In the bowl of a compressed-air filter, the whirling air must not stir up the water already caught, and this part shelters it while clamping the filter tube above. Heights are from the tube's lower face: the tube is Ø28 mm outside, Ø20 mm inside and 32 mm long, and down its middle comes a post with a male M8 × 1.25 thread between +35 and +17 mm. The bowl's bore is Ø41.9 mm here, 40 cm³ of water stands up to about −11 mm, and water must run down past the part; inside the tube the air is clean and must stay apart from the wet side. Users take it off with bare, wet fingers to clean the tube, at 0 to 60 °C; 100,000 a year.

The shape is an umbrella on a long hollow stem. The umbrella slopes at 45° to a Ø38 mm rim, which leaves a 2 mm gap to the bowl for water to run down. Its edge is at −6 mm, about 5 mm above the full water level, and is wide enough to turn by hand.

The post ends 17 mm up inside the tube, so the stem rises to 33 mm and holds 16 mm of its thread. It is Ø13 mm at the base, leaving 3.5 mm round it for clean air. A closed floor under the thread keeps wet air from rising through the stem. Below that floor the stem is cored to Ø9 mm, which keeps the wall near 2 mm.

A ring of Ø19.8 mm, 2 mm high and tapered, centres the filter tube, and the flat round it closes the tube's end. Acetal suits the wet, and the thread is moulded in.

The part in OpenSCAD (millimetres):

```openscad
// Baffle.

$fn = 96;

DRAFT = 0.6;  // degrees: on mouldings
TAPER = 2 * tan(DRAFT);  // of a diameter, over 1 mm
POST_D = 8;
POST_SCREWED = 18;
ELEMENT_D = 28;
ELEMENT_BORE = 20;
BAFFLE_D = 38;
BAFFLE_DROP = 6;
BAFFLE_T = 2;
BAFFLE_STEM = 13;
BAFFLE_H = 33;

floor_z = BAFFLE_H - POST_SCREWED;
bore = BAFFLE_STEM - 2 * BAFFLE_T;

// The arc that rounds corner p, between its neighbours a and b.
function rounded(a, p, b, radius) =
    let (
        u = (a - p) / norm(a - p),
        v = (b - p) / norm(b - p),
        half = acos(u * v) / 2,
        centre = p + (u + v) / norm(u + v) * radius / sin(half),
        start = p + u * radius / tan(half) - centre,
        from = atan2(start[1], start[0]),
        sweep = sign(u[1] * v[0] - u[0] * v[1]) * (180 - 2 * half),
        steps = ceil($fn / 4)
    )
    [for (i = [0:steps]) centre + radius * [cos(from + sweep * i / steps), sin(from + sweep * i / steps)]];

// Revolves a half section about z; a corner is [diameter, z] or [diameter, z, radius].
module turned(corners) {
    n = len(corners);
    points = [for (c = corners) [c[0] / 2, c[1]]];
    rotate_extrude()
        polygon([
            for (i = [0:n - 1])
                each len(corners[i]) == 3
                    ? rounded(points[(i + n - 1) % n], points[i], points[(i + 1) % n], corners[i][2])
                    : [points[i]]
        ]);
}

turned([
    [bore, -BAFFLE_T],
    [ELEMENT_D - 1, -BAFFLE_T],
    [BAFFLE_D - 3, -BAFFLE_DROP],
    [BAFFLE_D, -BAFFLE_DROP],
    [BAFFLE_D, 1.3 - BAFFLE_DROP],
    [ELEMENT_D + 0.5, 0],
    // centres the element
    [ELEMENT_BORE - 0.2, 0],
    [ELEMENT_BORE - 0.6, 2],
    [ELEMENT_BORE - 2.8, 2],
    [ELEMENT_BORE - 3.2, 0],
    // stem, with the post's socket above and the bore below
    [BAFFLE_STEM, 0, 1],
    [BAFFLE_STEM - TAPER * BAFFLE_H, BAFFLE_H],
    [POST_D, BAFFLE_H],
    [POST_D, floor_z],
    [0, floor_z],
    [0, floor_z - BAFFLE_T],
    [bore - TAPER * floor_z, floor_z - BAFFLE_T, 1]
]);
```
